One finger pulls this slider to unlock a drone's folding arm. Datum: the lock pin's axis at home, x outboard, z up.

- It carries the lock pin, 3.97 mm in diameter, and moves 5 mm outboard with it.
- It runs in a channel 14.9 mm wide with its roof at z = 3.8. The channel's walls end at x = 9.5.
- A 4 mm hinge pin crosses the channel at x = −18.
- A spring, 5.5 mm in diameter with its axis at z = 0.8, pushes it home. The spring lies between x = 3.5 and a fixed abutment at x = 19.5 to 22.5, which is 5.6 mm wide and reaches down to z = −1.9.
- Spring force is 5 to 9 N. The finger works from below, beyond the channel, possibly cold or wet.
- It must not droop or tilt. No grease on the sliding faces.
- 1,600 a year.

Acetal slides dry on aluminium, and 1,600 a year pays for a small mould. The head is 14.5 mm wide, 0.2 mm clear of each channel wall, and holds the pin in a 4.1 mm hole formed by side pins in the mould.

Outboard the body narrows to 10 mm. A 6 mm wide pocket, open at the top, takes both the spring and the abutment, so the knob goes over them from below. The pocket runs on into the trigger to keep the walls even.

The trigger reaches 13 mm below the pin, behind a hollow of 9 mm radius that fits a fingertip. Two faces stop tilting. A thin tail to x = −14 meets the channel's roof when the trigger droops, and the pocket's floor meets the abutment when it is pulled up. Each has 0.2 mm of play. The tail ends 2 mm short of the hinge pin. Outer faces have 1° of draft.

The part in CadQuery (millimetres):

```python
"""Latch knob. Its head carries the lock pin in the channel; its tail slides on the channel's roof, and the pocket's floor on the abutment."""

from math import cos, radians, sin, sqrt, tan
import cadquery as cq

FORK_W = 20
PIN_CLEAR = 4.1
LATCH_X = 18
SPRING_D = 5.5
SPRING_FROM = 21.5
ROOT_PLAY = 0.1
ROOT_D = FORK_W - ROOT_PLAY
KEEL_WALL = 2.5
KEEL_FLOOR = 3.8
ABUTMENT_W = 5.6
KNOB_PLAY, KNOB_WALL, KNOB_BLEND, DRAFT = 0.2, 1.6, 0.4, 1
KNOB_TAIL, KNOB_END, KNOB_W = -14, 42.5, 10
FINGER_R, FINGER_AT, TRIGGER_DEPTH, TRIGGER_CORE = 9, (31, -10.5), 13, 4.3
KNOB_TOP = KEEL_FLOOR - KNOB_PLAY
KNOB_HEAD_W = ROOT_D - 2 * (KEEL_WALL + KNOB_PLAY)
POCKET_FLOOR = KNOB_TOP - SPRING_D - KNOB_PLAY


def latch_knob_hollow():
    """The spring's pocket, which runs on into the trigger to keep its walls even."""
    start, floor = SPRING_FROM - LATCH_X, FINGER_AT[0]
    end = KNOB_END - KNOB_WALL - KNOB_PLAY
    length, width, height = end - start, ABUTMENT_W + 2 * KNOB_PLAY, TRIGGER_CORE + KNOB_TOP
    spread = 2 * height * tan(radians(DRAFT / 2))
    step = (
        cq.Workplane("XZ")
        .center(floor / 2, POCKET_FLOOR - TRIGGER_CORE / 2)
        .rect(floor, TRIGGER_CORE)
        .extrude(KNOB_W, both=True)
    )
    finger = cq.Workplane("XZ").center(*FINGER_AT).circle(FINGER_R + KNOB_WALL).extrude(KNOB_W, both=True)
    return (
        cq.Workplane("XY", origin=((start + end) / 2, 0, -TRIGGER_CORE))
        .rect(length, width)
        .workplane(offset=height)
        .rect(length + spread, width + spread)
        .loft()
        .cut(step)
        .cut(finger)
        .edges("not >Z")
        .fillet(KNOB_BLEND)
    )


def knob_outline(inset):
    """The knob's outline from above, drawn in by the inset."""
    return (
        cq.Sketch()
        .push([((KNOB_TAIL + KNOB_END) / 2, 0)])
        .rect(KNOB_END - KNOB_TAIL - 2 * inset, KNOB_W - 2 * inset)
        .reset()
        .rect(2 * (head - inset), KNOB_HEAD_W - 2 * inset)
        .clean()
        .reset()
        .vertices(cq.selectors.BoxSelector((-head - 1, -KNOB_W / 2 - 1, -1), (head + 1, KNOB_W / 2 + 1, 1)))
        .fillet(KNOB_BLEND + inset)
        .reset()
    )


hollow, under, lean = latch_knob_hollow(), POCKET_FLOOR - KNOB_WALL, radians(3 * DRAFT)
(x, z), head = FINGER_AT, PIN_CLEAR / 2 + KNOB_WALL
heel, face = (x - sqrt(FINGER_R**2 - (under - z) ** 2), under), (x + FINGER_R * cos(lean), z + FINGER_R * sin(lean))
tip = (face[0] + (face[1] + TRIGGER_DEPTH) * tan(lean), -TRIGGER_DEPTH)
height = KNOB_TOP + TRIGGER_DEPTH

cut = (
    cq.Workplane("XZ")
    .moveTo(*heel)
    .threePointArc((x, z + FINGER_R), face)
    .lineTo(*tip)
    .lineTo(KNOB_TAIL, -TRIGGER_DEPTH)
    .lineTo(KNOB_TAIL, KNOB_TOP - KNOB_WALL)
    .lineTo(-head - KNOB_WALL, KNOB_TOP - KNOB_WALL)
    .lineTo(-head, 0)
    .lineTo(-head / 2, under)
    .close()
    .extrude(KNOB_HEAD_W, both=True)
    .edges(cq.selectors.NearestToPointSelector((-head - KNOB_WALL, 0, KNOB_TOP - KNOB_WALL)))
    .fillet(KNOB_WALL)
)

# half of the pin's hole, which widens from the middle outwards
pin = (
    cq.Workplane("XZ")
    .circle(PIN_CLEAR / 2)
    .workplane(offset=KNOB_HEAD_W)
    .circle(PIN_CLEAR / 2 + KNOB_HEAD_W * tan(radians(DRAFT / 2)))
    .loft()
)

knob = (
    cq.Workplane("XY", origin=(0, 0, KNOB_TOP))
    .placeSketch(
        knob_outline(0),
        knob_outline(height * tan(radians(DRAFT))).moved(cq.Location((0, 0, -height))),
    )
    .loft()
    .cut(cut)
    .faces("<Z")
    .edges("|Y")
    .fillet(KNOB_WALL / 2)
    .cut(hollow)
    .cut(pin)
    .cut(pin.mirror("XZ"))
)

result = knob
```
